Oil is topped up in a compressed-air lubricator with the line live, so a ball valve must let air into the oil bowl in normal use, shut when the bowl is vented and let the bowl refill slowly afterwards; this part houses its ball and spring. It is held in a 6 mm bore that runs 3.6 mm up from the body's ceiling, the last 0.5 mm at 5.8 mm, with a 1.5 mm air feed in the roof, 1.2 mm off centre; the ball is 3 mm, the spring 2.3 mm outside, 6 mm free and 0.07 N/mm, and below the ceiling there is room for 6.6 mm across. With the bowl vented, 1.0 MPa pushes the part out with π/4 × 6² × 1.0 = 28 N, at 5 to 60 °C, and 100,000 a year are wanted.

Three stepped bores do most of the work, so the part is turned and drilled from brass bar in one chucking. It is 9 mm long and 6.04 mm in diameter; the 0.04 mm of interference holds it against 28 N, and a chamfer leads it in.

The ball moves in a pocket 3.3 mm wide and 4.5 mm deep, with 0.15 mm around it for the air. The edge of the 2.5 mm bore below is its seat. With the bowl vented, the line holds the ball there with π/4 × 2.5² × 1.0 = 4.9 N. The spring stands in that bore, on the ledge around a 1.5 mm outlet.

A 0.5 mm bleed leaves the pocket just above the seat, so the ball cannot shut it, and comes out 0.4 mm below the ceiling, inside the bowl. It refills the bowl once the plug is closed. The spring, then at about 0.23 N, lifts the ball when the difference falls to 0.23 / 4.9 = 0.05 MPa.

The part in CadQuery (millimetres):

```python
"""Charging seat. Origin on its top, which lies 3.6 mm above the body's ceiling; the part hangs down from there.
The bleed hole refills the bowl once the ball has seated"""

import cadquery as cq

CHARGE_D = 6
CHARGE_L = 9
CHARGE_POCKET = 4.5
CHARGE_WELL = 7.5

CHARGE_PROFILE = [(CHARGE_D / 2 - 0.5, 0), (CHARGE_D / 2 + 0.02, -0.7), (CHARGE_D / 2 + 0.02, -CHARGE_L)]
CHARGE_BORES, BLEED_D, BLEED_Z = [(3.3, CHARGE_POCKET), (2.5, CHARGE_WELL), (1.5, CHARGE_L)], 0.5, 0.5 - CHARGE_POCKET

part = (
    cq.Workplane("XZ")
    .polyline([(0, 0), *CHARGE_PROFILE, (0, -CHARGE_L)])
    .close()
    .revolve(360, (0, 0), (0, 1))
)
for d, depth in CHARGE_BORES:
    part = part.cut(cq.Workplane("XY").circle(d / 2).extrude(-depth))

bleed = cq.Workplane("YZ", origin=(0, 0, BLEED_Z)).circle(BLEED_D / 2).extrude(-CHARGE_D)

result = part.cut(bleed)
```
